- Keeps hanging leads away from a moving lift carriage inside a robot's cabinet.
- Datum: middle of the inner face of a horizontal 20 mm rail. The rail has a 5 mm slot along its centre for M4 nuts.
- Three 3 mm leads hang in a loop, 33 to 43 mm in front of that face. The loop's two legs are about 34 mm to either side of the middle, and its lowest point is 192 mm below the rail's centre. It rolls upward as the lift rises.
- The carriage is a cross of two diagonal arms, each 36 mm wide, centred 153 mm in front of the rail face. It travels from 234 to 26 mm below the rail's centre.
- A plate lies 22 mm above the rail's centre; the leads rise through a window in it.
- The leads come up from below, behind the loop, to a clip on the rail's inner face, and pass from its top into the loop. The clip is screwed into the same slot. It reaches from 5 mm on one side of the middle to 17 mm on the other, and stands 10 mm out from the face.
- No load but the leads brushing against it. 100 a year.

The leads need a smooth channel, open at the top and bottom, that fits between the loop and the carriage. Since nothing loads it, 1 mm aluminium sheet is enough. It is laser cut and bent to a hat section.

The channel is 88 mm wide and 49 mm deep. Inside, that leaves about 3.5 mm in front of the outermost lead and at least 5 mm beside the legs. Outside, the nearest carriage arm passes about 24 mm from the channel's corner.

It is 215 mm tall, from the rail's top edge to 205 mm below the rail's centre, so the loop stays 13 mm inside at its lowest.

The legs that rise to the lift slide past the top edge at every stroke, and an edge left square by the laser can chafe them. So the top and bottom edges are broken by 0.3 mm on both sides of the sheet, which leaves 0.4 mm of its thickness flat between.

Two 20 mm flanges lie on the rail. Each has one 4.5 mm hole, 54 mm from the middle, over the slot. The screws stand outside the channel, where no lead can rub on them.

The model, in CadQuery:

```python
"""Loop guard. A channel that keeps the head's hanging leads from the carriage; its origin is on the top rail's slot."""

import cadquery as cq

SIDES = (1, -1)
CLEAR = {3: 3.4, 4: 4.5, 5: 5.5, 6: 6.6, 8: 9}
CAB_W = 350
SKIN_T = 2
PROFILE = 20
FRAME_X = (CAB_W - PROFILE) / 2 - SKIN_T
FRAME_INSIDE = FRAME_X - PROFILE / 2
PANEL_RAILS = (341, 660)
LOOP_GUARD_X, LOOP_GUARD_W, LOOP_GUARD_Z, LOOP_GUARD_T, LOOP_GUARD_FLANGE = 104, 88, 455, 1, 20
LOOP_GUARD_SCREWS = [s * (LOOP_GUARD_W + LOOP_GUARD_FLANGE) / 2 for s in SIDES]
EDGE_BREAK = 0.3  # on the top and bottom edges, since the leads slide past the top one

web, side = LOOP_GUARD_X - FRAME_INSIDE, LOOP_GUARD_W / 2
half = [
    (web, side),
    (-LOOP_GUARD_T, side),
    (-LOOP_GUARD_T, side + LOOP_GUARD_FLANGE),
    (0, side + LOOP_GUARD_FLANGE),
    (0, side - LOOP_GUARD_T),
    (web + LOOP_GUARD_T, side - LOOP_GUARD_T),
]
guard = (
    cq.Workplane("XY", origin=(0, 0, PROFILE / 2))
    .polyline(half + [(x, -y) for x, y in reversed(half)])
    .close()
    .extrude(-(PANEL_RAILS[1] + PROFILE / 2 - LOOP_GUARD_Z))
)

# The bends: the inside radius is one thickness
guard = (
    guard.edges("|Z")
    .filter(lambda e: abs(e.Center().y) < side + LOOP_GUARD_T
            and web + LOOP_GUARD_T / 2 < e.Center().x < -LOOP_GUARD_T / 2)
    .fillet(LOOP_GUARD_T)
)
guard = (
    guard.edges("|Z and (<X or >X)")
    .filter(lambda e: abs(e.Center().y) < side + LOOP_GUARD_T)
    .fillet(2 * LOOP_GUARD_T)
)

screws = (
    cq.Workplane("YZ")
    .pushPoints([(y, 0) for y in LOOP_GUARD_SCREWS])
    .circle(CLEAR[4] / 2)
    .extrude(-LOOP_GUARD_T)
)
guard = guard.cut(screws)

result = (
    guard.faces("<Z or >Z")
    .edges()
    .filter(lambda e: e.Length() > 1.1 * LOOP_GUARD_T)  # not the short edges across the sheet
    .chamfer(EDGE_BREAK)
)
```
